Each end of a 10 x 38 mm fuse link sits in a contact that also takes the wire. One design must serve both ends, at 320,000 pieces a year.
- Datum: front face of the contact's tail, in line with the middle of the cap's grip; x towards the wire terminal, y out, z across.
- Link cap: 10.3 mm diameter, axis along x at y 25.5. The link swings on a hinge, so one cap enters from the front and the other sideways, from the -x side.
- A separate steel wire spring presses the contact onto the cap from both sides with 15 N.
- Terminal: an M5 screw at x 14.5 bears on the tail's front; a cage, 9 mm wide inside and 10 mm long, pulls the wire against its back.
- Housing walls at z ±7.15.
- 12.8 A continuous from cap to wire, in air up to 70 °C. In some terminals two 10 mm² wires lie side by side: one brings up to 38.4 A from other links, and the second takes away 51.2 A.

Current should pass from cap to wire without a joint, so jaws and tail are one piece of 0.91 mm copper strip, stamped in a progressive die and tinned. The tail is 7.5 mm wide: 12.8 A / (7.5 x 0.91 mm) is 1.9 A/mm², which keeps it cool. It enters the 9 mm cage with room to spare. Where two wires share the cage, current also crosses the tail from one to the other. Even all 51.2 A would have 10 x 0.91 mm to pass through, which is 5.6 A/mm², and over a path of 5 mm that makes only about 0.03 W.

The jaws stand 9.4 mm apart, so a 10.3 mm cap opens each by 0.45 mm. Over 26 mm of length a 5 mm wide jaw gives only 3 x 117,000 x 0.314 / 26³ x 0.45 = 2.8 N, and warm copper loses some of that. The wire spring therefore supplies the pressure, and the copper only has to conduct and follow.

The front lips flare to over 11 mm for the cap that comes in from the front. Flared wings on the jaws' -x edges lead in the one that comes sideways. With both on every piece, one die serves both ends. The inside bends are 0.9 mm, about one thickness, so the copper doesn't crack.

CAD program (build123d, mm):

```python
"""Fuse clip. Here y counts from 21 mm behind the tail's front face; x and z are the brief's."""

from build123d import *

TAIL_Y = 21
TAIL_W = 7.5
CLIP_T = 0.91
CAGE_L = 10
HOLDER_SCREW = 31
LINK_Y = 46.5
CLIP_X = 16.5
CLIP_L = 5
CLIP_R = 0.9
CLIP_GAP = 9.4
FLARE, FLARE_L, WING_X, WING_Y = 1, 1.6, -CLIP_L / 2 - 0.5, (40, 47)  # lead-ins of the jaws


def outline(*points, mode=Mode.ADD):
    anticlockwise = sum(a[0] * b[1] - a[1] * b[0] for a, b in zip(points, points[1:] + points[:1])) > 0
    Polygon(*(points if anticlockwise else points[::-1]), align=None, mode=mode)


def rect(x0, x1, y0, y1, mode=Mode.ADD):
    outline((x0, y0), (x1, y0), (x1, y1), (x0, y1), mode=mode)


def symmetric(half):
    """A line of points, led in by its mirror image."""
    return [(-x, y) for x, y in half[::-1]] + half


def front(y):
    """The plane at y that faces out, towards +y."""
    return Plane((0, y, 0), x_dir=(1, 0, 0), z_dir=(0, 1, 0))


def bent_strip(plane, path, thickness, radius, width):
    """Strip bent along a centre line, its width even about the plane."""
    with BuildSketch(plane) as section:
        with BuildLine():
            FilletPolyline(path, radius=radius + thickness / 2)
        trace(line_width=thickness)
    extrude(section.sketch, width / 2, both=True)


JAW_Z = (CLIP_GAP + CLIP_T) / 2
JAW = [(JAW_Z, TAIL_Y - CLIP_T / 2), (JAW_Z, LINK_Y + FLARE_L), (JAW_Z + FLARE, LINK_Y + 2 * FLARE_L)]
CLIP_STRIP = (Plane.XY.rotated((0, 90, 0)), symmetric(JAW), CLIP_T, CLIP_R, CLIP_L)
CLIP_TAIL = HOLDER_SCREW + CAGE_L / 2 - CLIP_X


def wing_strip(s):
    """A flare on the jaw's edge leads in the lower cap, which swings in from the side."""
    path = [(0, s * JAW_Z), (WING_X, s * JAW_Z), (WING_X - FLARE_L, s * (JAW_Z + FLARE))]
    return front(sum(WING_Y) / 2), path, CLIP_T, CLIP_R, WING_Y[1] - WING_Y[0]


with BuildPart() as clip:
    bent_strip(*CLIP_STRIP)
    for s in (1, -1):
        bent_strip(*wing_strip(s))
    with BuildSketch(front(TAIL_Y)):
        rect(0, CLIP_TAIL, -TAIL_W / 2, TAIL_W / 2)
    extrude(amount=-CLIP_T)

result = clip.part
```
